- Carries twelve glass capillaries, 1.5 x 40 mm, evenly spaced and flat, at 12,000 rpm. Outer ends lie at 53 mm radius.
- Each weighs 0.12 g filled and pushes outward with 6 N. Fingers must be able to pick it up.
- Datum: mouth of the hub's cone, z up.
- Hub: cone 21 mm at z 0, 20 degrees a side, 8 mm high, with an M12 thread above it.
- Nut: presses down at z 9.
- Rubber ring that cushions the glass: 106 mm bore, 109.4 mm outside when free, 2 mm high.
- Cover: flat underside at z 8, centring bore 24 mm, skirt bore 113 mm.
- Blood and neutral detergent.
- 4,000 a year.

I start from a 2 mm disc of 56 mm radius, which leaves 0.5 mm inside the cover's skirt. A 1.5 mm rim holds the rubber ring, whose seat is 109 mm, so the ring goes in slightly compressed.

If that rim alone carried everything as a hoop, it would see about 6 MPa from its own mass, 6 from the rubber and 4 from the capillaries (12 x 6 N / 2π over 3 mm²). That makes 16 MPa against about 60 MPa yield for polycarbonate.

Pairs of 1.4 mm ribs form channels 1.8 mm wide and 2 mm deep. They begin at 22 mm radius. Inside that the floor drops 3 mm, so the capillaries' inner ends overhang by 9 mm and a finger gets under them. Twelve ribs below stiffen the disc between the channels.

The boss has the hub's cone in its bore and a flat top for the nut. The part is moulded with the gate in that bore, which keeps a knit line out of the loaded rim; the gate is drilled out.

The part in CadQuery (millimetres):

```python
"""Capillary rotor."""

import math
import cadquery as cq

DRAFT = 1
PLAY = 0.2
HUB_D = 21
CONE_ANGLE = 20
ROTOR_FLOOR, BOSS_R, BOSS_BORE, NUT_Z = 4, 11.9, 15, 9
DISC_R, DISC_T, RIM_T, CHANNELS, CHANNEL_W, RIB_T, RIB_H, RIB_FROM = 56, 2, 1.5, 12, 1.8, 1.4, 2, 22
CUSHION_R, MOAT = 53, 3  # the capillaries bear on a rubber rim gasket; their inner ends overhang a finger recess
COVER_Z = ROTOR_FLOOR + DISC_T + RIB_H


def lean(height, angle=DRAFT):
    return height * math.tan(math.radians(angle))


def turned(*points):
    """A profile of (radius, height) revolved about z."""
    return cq.Workplane("XZ").polyline(points).close().revolve(360, (0, 0, 0), (0, 1, 0))


def rotor_boss():
    """Its bore seats on the hub's cone at any angle, and the nut bears on its top."""
    mouth, bore = HUB_D / 2, BOSS_BORE / 2
    return turned((mouth, 0), (BOSS_R + 0.1, 0), (BOSS_R + 0.1, ROTOR_FLOOR - 1), (BOSS_R, NUT_Z - 0.3), (BOSS_R - 0.3, NUT_Z), (bore, NUT_Z), (bore, lean(mouth - bore, 90 - CONE_ANGLE)))


floor, rim, step = ROTOR_FLOOR + DISC_T, DISC_R - RIM_T, RIB_FROM + DISC_T
disc = turned((BOSS_R - 1, ROTOR_FLOOR - MOAT), (step - 1, ROTOR_FLOOR - MOAT), (step, ROTOR_FLOOR), (DISC_R, ROTOR_FLOOR), (DISC_R - 0.1, COVER_Z), (rim, COVER_Z), (rim, floor),
              (RIB_FROM, floor), (RIB_FROM - 1, floor - MOAT), (BOSS_R - 1, floor - MOAT))

# each bar spans the disc and so serves two opposite capillaries
bars = (0, 0, 180 - 360 / CHANNELS, CHANNELS // 2)
rib_sketch = (
    cq.Sketch()
    .circle(RIB_FROM + RIB_T)  # throttles the air under the cover, which is then drawn down at speed
    .parray(*bars)  # two ribs to each capillary
    .rect(2 * (CUSHION_R - PLAY), CHANNEL_W + 2 * RIB_T)
    .rect(2 * CUSHION_R, CHANNEL_W, mode="s")
    .reset()
    .circle(RIB_FROM, mode="s")
)
ribs = cq.Workplane("XY", origin=(0, 0, floor)).placeSketch(rib_sketch).extrude(RIB_H)

stiffeners = (  # stiffeners between the channels
    cq.Workplane("XY", origin=(0, 0, ROTOR_FLOOR))
    .polarArray((RIB_FROM + CUSHION_R) / 2, 180 / CHANNELS, 360, CHANNELS)
    .slot2D(CUSHION_R - RIB_FROM, RIB_T)
    .extrude(-RIB_H)
)

result = disc.union(ribs).union(stiffeners).union(rotor_boss())
```
